- The hand lever of a bench notcher: the user pulls it forward and down through 127°, then lifts it.
- Socket: 24 mm bore, 46 mm deep. Its mouth is 89 mm from the pivot, and an M6 set screw enters 20 mm below the mouth.
- A rubber grip with a 22.8 mm bore covers the last 122 mm; the middle of the hand is about 60 mm from the lever's end.
- The cut needs about 210 N m at the pivot, plus the friction of the ram's ways, and the user gives at most 500 N.
- The lever must not pull out of its socket on the way up.
- Workshop use, oily hands. 1,000 a year.

At 500 N, 210 N m needs an arm of at least 420 mm. I put the hand 500 mm from the pivot, which brings the pull down to 420 N and leaves 80 N for the friction of the ways. The lever then stands 470 mm out of the socket and is 516 mm long overall.

The full 500 N bends it at the socket's mouth with 500 N x 411 mm = 205 N m. On a 23.8 mm bar that is 155 MPa, well within bright C45. This stock size enters the 24 mm bore with 0.19 mm to spare, so the diameter needs no turning.

The lathe only cuts to length, chamfers both ends by 1 mm and turns one groove, 22 mm in diameter and 9 mm wide. The set screw's tip sits in it and holds the lever endwise at any rotation. The bar is painted only where it stands out of the socket: a coat 0.1 mm thick would add 0.2 mm to the diameter and use up the 0.19 mm, so the lower 46 mm is masked.

CAD program (build123d, mm):

```python
"""Lever. The socket's mouth lies at z = 0."""

from build123d import *

UP = (Align.CENTER, Align.CENTER, Align.MIN)
SOCKET_TOP = 80
SOCKET_SCREW = 60
SOCKET_L = 46
GROOVE_D = 22
GROOVE_W = 9
LEVER_D, LEVER_L = 23.812, 470  # 15/16 in bar

with BuildPart() as lever:
    with Locations((0, 0, -SOCKET_L)):
        Cylinder(LEVER_D / 2, SOCKET_L + LEVER_L, align=UP)
    chamfer(lever.edges().filter_by(GeomType.CIRCLE), 1)
    with BuildSketch(Plane.XZ), Locations((GROOVE_D / 2 + 1, SOCKET_SCREW - SOCKET_TOP)):  # groove for the set screw
        Rectangle(2, GROOVE_W)
    revolve(axis=Axis.Z, mode=Mode.SUBTRACT)

result = lever.part
```
